Rain must stay out of the top joint of a camera tower on an outdoor robot.

The tower's wall is a clear square tube, 50 mm outside with 3 mm corners, and 2 mm thick. A flat aluminium roof plate, 52 mm square, covers it. Four hexagon posts, 5.5 mm across flats, carry the plate at ±19 mm from the centre in both directions. Their ends stand 2 mm higher than the tube's rim and must touch the plate directly. The camera looks up through a 20.4 mm hole in the middle of the plate, with a lens 14 mm across. The seal stays on the plate when staff lift it off. The tube's rim is sawn, so it isn't perfectly flat. Ten a year.

The posts fix the gap at 2 mm, whatever the screws do. I fill it with soft closed-cell foam 3 mm thick. It is squeezed by a third, enough to follow a sawn rim and little enough not to load the thin tube.

The outline is the tube's own, 50 mm square with 3 mm corners, so nothing shows outside. The posts pass through 7 mm holes. Across corners they measure 6.4 mm, so they reach the plate without pinching foam under their ends. A 38 mm round opening keeps the foam out of the camera's view and leaves 6 mm of width at the middle of each side, 4 mm of it inside the tube's wall.

It is cut by laser from sheet, which needs no cutting die for ten pieces, and is glued to the plate so that it lifts off with it.

The model, in OpenSCAD:

```openscad
// Tower gasket.

$fn = 96;

TOWER = 50;
TOWER_WALL = 2;
PAD_T = 3;
TOWER_POSTS = 38;
eps = 0.01;

function corners(x, y) = [for (j = [-1, 1], i = [-1, 1]) [i * x / 2, j * y / 2]];

TOWER_HOLES = corners(TOWER_POSTS, TOWER_POSTS);

module rounded_square(size, r) {
    offset(r = r)
        square(size - 2 * r, center = true);
}

// Holes along z, from z upward.
module holes(places, diameter, z, depth) {
    for (p = places)
        translate([p[0], p[1], z - eps])
            cylinder(d = diameter, h = depth + 2 * eps);
}

difference() {
    linear_extrude(PAD_T)
        rounded_square(TOWER, TOWER_WALL + 1);
    holes(TOWER_HOLES, 7, 0, PAD_T);
    holes([[0, 0]], TOWER_POSTS, 0, PAD_T);
}
```
